Closing a toy gearmotor, this half meets a tray-shaped base that has 1.55 mm pegs, 2 mm high, 54.5 mm ahead of the output axis and 9 mm above and below it, and posts for 2.2 × 13 mm tapping screws 16.9 mm ahead and 8.7 mm above and below. From the seam, a 2 mm gear pin 11.4 mm ahead reaches 9.9 mm, the gears end at 7.9 mm and reach 9.35 mm from the output axis and 7.45 mm from the pin, a turning 5.6 mm sleeve on the output axis passes right through, and a steel ear 12.4 mm wide bears at 9.4 mm, held on its centre line by M3.5 bolts 22 mm ahead and 8.75 mm above and below. It also encloses half of a motor 20.1 mm wide, 15.1 mm over its flats and 25 mm long, with its face 25.3 mm ahead, a 6.1 mm boss 1.6 mm high on that face and its axis in the seam; its two 1.2 mm leads, side by side, leave through the seam at the front, where the halves grip them; the sleeve can load it with 25 N, and the yearly need is 50,000.

The gears leave little depth here: they end at 7.9 mm and the ear bears at 9.4 mm. A 1.3 mm wall puts the inner face at 8.1 mm, with 0.2 mm of float for the gears. Injection-moulded ABS gives that wall, with the ribs and bosses in one piece.

The sleeve's bearing is only as long as the wall is thick. With its lead-ins about 1 mm is straight, so 25 N gives 25/(5.6 × 1.0) = 4.5 MPa. That is acceptable at the slow output, but wear is to be tested.

The pin ends 0.5 mm beyond the outer face, so its socket stands 1.7 mm out of that face, clear of the ear. Screw heads 1.8 mm high sink into recesses 2 mm deep, and the screws reach 5.6 mm past the seam.

Ribs and a cross wall hold the motor, and 3.8 mm tubes carry the bolts' clamping. A low pad, 6.4 by 12 mm, stands at the front of the outer face.

The part in CadQuery (millimetres):

```python
"""Gearbox cover. Origin on the output axis, in the seam: ahead is -x, above and below lie along y, and the outer face looks toward +z."""

import math
import cadquery as cq

DRAFT = 1
RIB_DRAFT = 0.6
BOLT_CLEAR = 3.8
SCREW_D = 2.2
SCREW_CLEAR = 2.4
RECESS_D = 4.6
RECESS_DEPTH = 2
CASE_FRONT, CASE_H, CASE_W, CASE_CORNER, CASE_EDGE = 57.5, 24, 18.8, 3, 1.5
WALL = 1.3
MOUNT_X, MOUNT_SPAN = 22, 17.5
CASE_PAD_L, CASE_PAD_W, CASE_PAD_H = 6.4, 12, 0.8  # raised on the outer face, at the front
CASE_SCREW_X, CASE_SCREW_Y = 16.9, 8.7  # their posts stand 0.6 clear of the large gear on the pin
PEG_D = 1.6
PEG_PLAY = 0.1
MODULE = 0.5
SMALL = 10
LARGE = 36
GEAR_CENTRES = MODULE * (SMALL + LARGE) / 2 - 0.1  # under load the gears part by the play of their bores
PIN_D = 2
PIN_L = 18
PIN_PLAY = 0.05
SLEEVE_D = 5.6
RUN_PLAY = 0.2
MOTOR_X = 25.3
MOTOR_D = 20.1
MOTOR_FLATS = 15.1
MOTOR_L = 25
MOTOR_CAP = 5
MOTOR_BOSS_D = 6.1
RIB_T = 1
WIRE_PITCH = 1.3
WIRE_GRIP = 1


def lean(height, angle=RIB_DRAFT):
    return abs(height) * math.tan(math.radians(angle))


def bore(low, high, diameter, lead=0.15):
    """A bore with a lead-in at both ends."""
    r = diameter / 2
    return (
        cq.Workplane("XZ")
        .polyline([(0, low), (r + lead, low), (r, low + lead), (r, high - lead), (r + lead, high), (0, high)])
        .close()
        .revolve(360, (0, 0), (0, 1))
    )


def post(diameter, root, tip, at=(0, 0)):
    """A drafted round post from height root to height tip, where it has the diameter."""
    return (
        cq.Workplane("XY", origin=(at[0], at[1], tip))
        .circle(diameter / 2)
        .workplane(offset=root - tip)
        .circle(diameter / 2 + lean(root - tip))
        .loft()
    )


def rib(size, root, tip, at):
    """A drafted rib from height root to height tip, where it has the size."""
    spread = 2 * lean(root - tip)
    return (
        cq.Workplane("XY", origin=(at[0], at[1], tip))
        .rect(size[0], size[1])
        .workplane(offset=root - tip)
        .rect(size[0] + spread, size[1] + spread)
        .loft()
    )


def case_body(inset):
    """Half of the gearmotor's case, standing on its seam; inset makes the room inside."""
    half = CASE_H / 2 - inset
    front = inset - CASE_FRONT
    r = CASE_CORNER - inset
    return (
        cq.Workplane("XY")
        .moveTo(0, -half)
        .threePointArc((half, 0), (0, half))
        .lineTo(front + r, half)
        .tangentArcPoint((-r, -r), relative=True)
        .lineTo(front, r - half)
        .tangentArcPoint((r, -r), relative=True)
        .close()
        .extrude(CASE_W / 2 - inset, taper=DRAFT)
        .faces(">Z")
        .edges()
        .fillet(max(CASE_EDGE - inset, 0.4))
    )


CASE_PEGS = [(CASE_CORNER - CASE_FRONT, side * (CASE_H / 2 - CASE_CORNER)) for side in (-1, 1)]
CASE_SCREWS = [(-CASE_SCREW_X, side * CASE_SCREW_Y) for side in (-1, 1)]
CASE_PAD = (CASE_PAD_L / 2 - CASE_FRONT + 0.3, 0)
CASE_MOUNTS = [(-MOUNT_X, side * MOUNT_SPAN / 2) for side in (-1, 1)]


def case_half():
    """What both halves share: the motor's cradle, the bosses and the way out for the leads."""
    top = CASE_W / 2
    along_motor = cq.Workplane("YZ", origin=(-MOTOR_X, 0, 0))
    can = (
        along_motor.circle((MOTOR_D + 0.1) / 2)
        .extrude(-MOTOR_L)
        .intersect(
            cq.Workplane("YZ", origin=(-MOTOR_X, 0, 0)).rect(MOTOR_D + 1, MOTOR_FLATS + 0.1).extrude(-MOTOR_L)
        )
    )

    room = case_body(WALL)
    for x in (MOTOR_X + 4, MOTOR_X + MOTOR_L - MOTOR_CAP - 3):
        room = room.cut(rib((RIB_T, CASE_H), top, 3, (-x, 0)).cut(can))
    room = room.cut(rib((WALL, CASE_H), top, 0, (-MOTOR_X + WALL / 2 + lean(top), 0)))  # the motor's face seats here
    room = room.cut(rib((RIB_T, CASE_H), top, 4, (-MOTOR_X - MOTOR_L - RIB_T / 2 - 0.1, 0)))  # stop behind the brush cap
    for at in CASE_MOUNTS:
        room = room.cut(post(BOLT_CLEAR + 2, top, 0, at))
    for at in CASE_SCREWS:
        room = room.cut(post(2 * SCREW_D, top, 0, at))
    for at in CASE_PEGS:
        room = room.cut(post(PEG_D + 2.2, top, 0, at))

    part = case_body(0).cut(room)
    part = part.cut(
        cq.Workplane("YZ", origin=(-MOTOR_X, 0, 0)).circle(MOTOR_BOSS_D / 2 + 0.05).extrude(WALL + 1, both=True)
    )
    for at in CASE_MOUNTS:
        part = part.cut(post(BOLT_CLEAR, 0, top, at))
    # the two halves pinch the leads here
    return part.cut(
        cq.Workplane("YZ", origin=(-CASE_FRONT, 0, 0))
        .slot2D(2.4 * WIRE_PITCH, WIRE_GRIP)
        .extrude(WALL + 0.5, both=True)
    )


top, floor = CASE_W / 2, CASE_W / 2 - WALL
part = (
    case_half()
    .union(rib((CASE_PAD_L, CASE_PAD_W), floor, top + CASE_PAD_H, CASE_PAD))
    .cut(rib((CASE_PAD_L - 2 * WALL, CASE_PAD_W - 2 * WALL), floor - 0.1, floor + CASE_PAD_H, CASE_PAD))
    .union(post(PIN_D + 2.4, top, PIN_L - floor + 1.2, (-GEAR_CENTRES, 0)))  # the gear pin's socket stands out of the outer face
    .cut(bore(floor, top, SLEEVE_D + RUN_PLAY))
    .cut(
        cq.Workplane("XY", origin=(-GEAR_CENTRES, 0, 0))
        .circle((PIN_D + PIN_PLAY) / 2)
        .extrude(PIN_L - floor + 0.2)
    )
)
for at in CASE_SCREWS:
    part = (
        part.union(post(RECESS_D + 1.4, floor + 0.1, top - RECESS_DEPTH - WALL, at))
        .cut(post(RECESS_D, top, top - RECESS_DEPTH, at))
        .cut(post(SCREW_CLEAR, 0, top, at))
    )
for at in CASE_PEGS:
    part = part.cut(post(PEG_D + PEG_PLAY, 0, floor, at))

result = part
```
